Vacuum chamber of a carton gripper. Datum: centre of its top; z up.

- Above: a 38 mm aluminium stem with four M5 threads on a 27 mm circle. An 8 mm hose and a 4 mm cable come down its 16 mm bore.
- Below: a flat 2 mm plate, 440 x 280, screwed on, closes the chamber. Its 60 suction holes lie on a 10 x 6 grid, pitch 40 x 42; each needs 10 mm of free width above it.
- Inside hang an ejector, 120 x 50 x 23, at x = 115, with a 16 mm exhaust at x = 135, and a switch, 40 x 24 x 22, at x = -175, with a 5 mm vent above it. Each has two M4 threads: at (±45, ±15), same signs, and at x ±12 from its centre.
- Load: 60 kPa of vacuum; 450 N pull and 40 N m at the stem.
- Height at most 35 mm; light, as it rides at the arm's end.
- 150 a year.

The chamber must be light, airtight and stiff, so I mill it from one 6061 plate, 440 x 280 x 29 mm. Only the lower cover and a few holes in the roof then need sealing.

Pockets 26 mm deep leave a 3 mm roof and 3 mm under the ejector. Ribs of 4 mm divide the sides into six cells of 137 x 86 mm, where 60 kPa bends the roof to about 25 MPa. Without ribs the span would be 260 mm and the stress about nine times higher. The ribs pass between the suction holes, and notches in their lower edges, 30 mm wide and 12 deep, join all cells to an 80 mm middle lane for ejector, switch and hose.

At the stem the roof stays 12 mm thick. A 38 mm seat, 4 mm deep, centres the stem, and four M5 screws come up from inside. The 10 mm rim takes twelve M3 threads for the cover. All pocket corners are R10, so a stout cutter can clear them.

CAD program (FreeCAD, mm):

```python
"""Gripper body."""

import math
import FreeCAD as App
import Part
from FreeCAD import Vector

STEM_D = 38
STEM_BORE = 16
STEM_PCD = 27
STEM_IN = 4
STEM_SCREW = ("ISO4762", 5, 20)
GRIP_L = 440
GRIP_W = 280
GRIP_H = 29
GRIP_RIM, GRIP_TOP, GRIP_BOSS, GRIP_RIB, GRIP_LANE, GRIP_R = 10, 3, 12, 4, 80, 10
GRIP_SCREW = ("ISO10642", 3, 10)
EJECTOR_X = 115
EXHAUST_D = 16
SWITCH_X = -175
TOP_SCREW = ("ISO7380", 4, 10)
VENT_D = 5
PITCH = {3: 0.5, 4: 0.7, 5: 0.8, 6: 1, 8: 1.25, 10: 1.5, 12: 1.75, 20: 2.5}
CLEAR = {3: 3.4, 4: 4.5, 5: 5.5, 6: 6.6, 8: 9, 10: 11, 12: 13.5}
OVER = 0.2
SIDES = (-1, 1)


def polar(r, angle, z=0):
    return Vector(r * math.cos(math.radians(angle)), r * math.sin(math.radians(angle)), z)


def circle_of(pcd, count, z=0, first=0):
    """Places on a bolt circle."""
    return [polar(pcd / 2, first + 360 * k / count, z) for k in range(count)]


def holes(spots, d, depth):
    """Plain holes, drilled down from the top face."""
    return [Part.makeCylinder(d / 2, depth + OVER, spot - Vector(0, 0, depth)) for spot in spots]


def tapped(spots, screw, depth):
    """Blind tapped holes, drilled up from the bottom face."""
    d = screw[1]
    pitch = PITCH[d]
    # The diameter and the full depth to which a hole is drilled first.
    core, end = round((d - pitch) * 10 + 0.01) / 10, depth + 3 * pitch
    points = [(0, -OVER), (d / 2, -OVER), (d / 2, depth), (core / 2, depth), (core / 2, end), (0, end + 0.3 * core), (0, -OVER)]
    profile = Part.Face(Part.makePolygon([Vector(x, 0, z) for x, z in points]))
    tool = profile.revolve(Vector(0, 0, 0), Vector(0, 0, 1), 360)
    return [tool.translated(spot) for spot in spots]


def grip_pockets():
    """The vacuum chamber, milled from below: x, y, length, width, depth"""
    length, width, deep = GRIP_L - 2 * GRIP_RIM, GRIP_W - 2 * GRIP_RIM, GRIP_H - GRIP_TOP
    cell_l, cell_w, lane = (length - 2 * GRIP_RIB) / 3, (width - GRIP_LANE) / 2 - GRIP_RIB, (length - GRIP_LANE) / 2
    columns = [k * (cell_l + GRIP_RIB) for k in (-1, 0, 1)]
    return ([(x, s * (width - cell_w) / 2, cell_l, cell_w, deep) for x in columns for s in SIDES] + [(s * (length - lane) / 2, 0, lane, GRIP_LANE, deep) for s in SIDES]
            + [(0, 0, GRIP_LANE + 4 * GRIP_R, GRIP_LANE, GRIP_H - GRIP_BOSS)] + [(x, s * (GRIP_LANE + GRIP_RIB) / 2, 3 * GRIP_R, 3 * GRIP_R, GRIP_BOSS) for x in columns for s in SIDES])


def grip_spots(z):
    x, y = (GRIP_L - GRIP_RIM) / 2, (GRIP_W - GRIP_RIM) / 2
    return [Vector(k * x, s * y, z) for k in (-1, -0.5, 0, 0.5, 1) for s in SIDES] + [Vector(s * x, 0, z) for s in SIDES]


EXHAUST_X = 20
TOP_SPOTS = [Vector(EJECTOR_X + s * 45, s * 15, 0) for s in SIDES] + [Vector(SWITCH_X + s * 12, 0, 0) for s in SIDES]
GRIP_TOP_HOLES = (holes([Vector(0, 0, 0)], STEM_BORE, GRIP_BOSS)
                  + holes(circle_of(STEM_PCD, 4, 0, 45), CLEAR[STEM_SCREW[1]], GRIP_BOSS)
                  + holes(TOP_SPOTS, CLEAR[TOP_SCREW[1]], GRIP_TOP)
                  + holes([Vector(EJECTOR_X + EXHAUST_X, 0, 0)], EXHAUST_D, GRIP_TOP)
                  + holes([Vector(SWITCH_X, 0, 0)], VENT_D, GRIP_TOP))
GRIP_RIM_HOLES = tapped(grip_spots(-GRIP_H), GRIP_SCREW, 9)

piece = Part.makeBox(GRIP_L, GRIP_W, GRIP_H, Vector(-GRIP_L / 2, -GRIP_W / 2, -GRIP_H))
for x, y, length, width, depth in grip_pockets():
    pocket = Part.makeBox(length, width, depth, Vector(x - length / 2, y - width / 2, -GRIP_H))
    upright = [e for e in pocket.Edges if e.BoundBox.ZLength > depth / 2]
    piece = piece.cut(pocket.makeFillet(GRIP_R, upright)).removeSplitter()
piece = piece.cut(Part.makeCylinder(STEM_D / 2, STEM_IN + OVER, Vector(0, 0, -STEM_IN)))
for tool in GRIP_TOP_HOLES + GRIP_RIM_HOLES:
    piece = piece.cut(tool)

result = piece.removeSplitter()
Part.show(result)
```
